At each end of a small warehouse robot, a bracket ties the plastic shell's nose to the steel base. Measured from the robot's middle, the base has four M4 threads at 257 and 303 mm, 23 mm either side of the centreline. The shell's flat inner wall stands at 317 mm. Two M4 screws come through it from outside, 33 mm above the base and 24 mm either side of centre, and nobody can hold a nut behind them.

At the front, a laser scanner 60 x 60 mm stands on top of the bracket, centred at 280 mm, and its own screws pass through into the base threads. A person may push on the nose with 250 N. Make 2,000 a year, the same for both ends.

An angle does this: a foot under the scanner and an upright against the shell. I cut it from 3 mm S235 and bend it once, with a 3 mm inside radius, then powder coat it. The holes are drilled after bending, so the bend's tolerance doesn't move the shell's screws.

The upright takes two self-clinching M4 nuts, because the screws go in blind. Their bodies stand 2 mm behind the sheet, at 312 mm, and the scanner ends at 310 mm, so they clear it by 2 mm.

A 250 N push at screw height, about 31.5 mm above the middle of the foot, bends it with 7.9 Nm. Across the foot's front screw holes 53 mm of width is left, and 7,900/(53 × 3²/6) is about 100 MPa, well below yield. The foot is 62 mm wide, just more than the scanner, and 67 mm long.

The model, in CadQuery:

```python
"""Nose bracket, in its place at the front. X runs forward from the robot's middle, Z up from the floor; the base's top is at z = 40."""

import cadquery as cq

SIDES = (-1, 1)
CLEAR = {3: 3.4, 4: 4.5, 5: 5.5, 6: 6.6, 8: 9}  # ISO 273 medium
CLINCH = {4: (5.4, 7.9), 5: (6.4, 8.7)}  # self-clinching nuts: hole in the sheet, and body
HALF_LENGTH = 320
WALL = 3
NOSE_SCREW_Y, NOSE_SCREW_Z = 24, 73
BASE_Z, BASE_T = 25, 15
DECK = BASE_Z + BASE_T
BRACKET_T, BRACKET_R = 3, 3
NOSE_W, NOSE_FOOT, NOSE_H = 62, 67, 42
LASER_X = 280
LASER_HOLES = 46

FRONT_X = HALF_LENGTH - WALL
INNER_X = FRONT_X - BRACKET_T

bracket = (
    cq.Workplane("XZ")
    .polyline([
        (FRONT_X - NOSE_FOOT, DECK),
        (FRONT_X, DECK),
        (FRONT_X, DECK + NOSE_H),
        (INNER_X, DECK + NOSE_H),
        (INNER_X, DECK + BRACKET_T),
        (FRONT_X - NOSE_FOOT, DECK + BRACKET_T),
    ])
    .close()
    .extrude(NOSE_W / 2, both=True)
    .edges(cq.selectors.NearestToPointSelector((FRONT_X, 0, DECK)))
    .fillet(BRACKET_R + BRACKET_T)
    .edges(cq.selectors.NearestToPointSelector((INNER_X, 0, DECK + BRACKET_T)))
    .fillet(BRACKET_R)
)

foot_holes = (
    cq.Workplane("XY", origin=(LASER_X, 0, DECK))
    .rarray(LASER_HOLES, LASER_HOLES, 2, 2)
    .circle(CLEAR[4] / 2)
    .extrude(BRACKET_T)
)
nut_holes = (
    cq.Workplane("YZ", origin=(INNER_X, 0, NOSE_SCREW_Z))
    .pushPoints([(s * NOSE_SCREW_Y, 0) for s in SIDES])
    .circle(CLINCH[4][0] / 2)
    .extrude(BRACKET_T)
)

result = bracket.cut(foot_holes).cut(nut_holes)
```
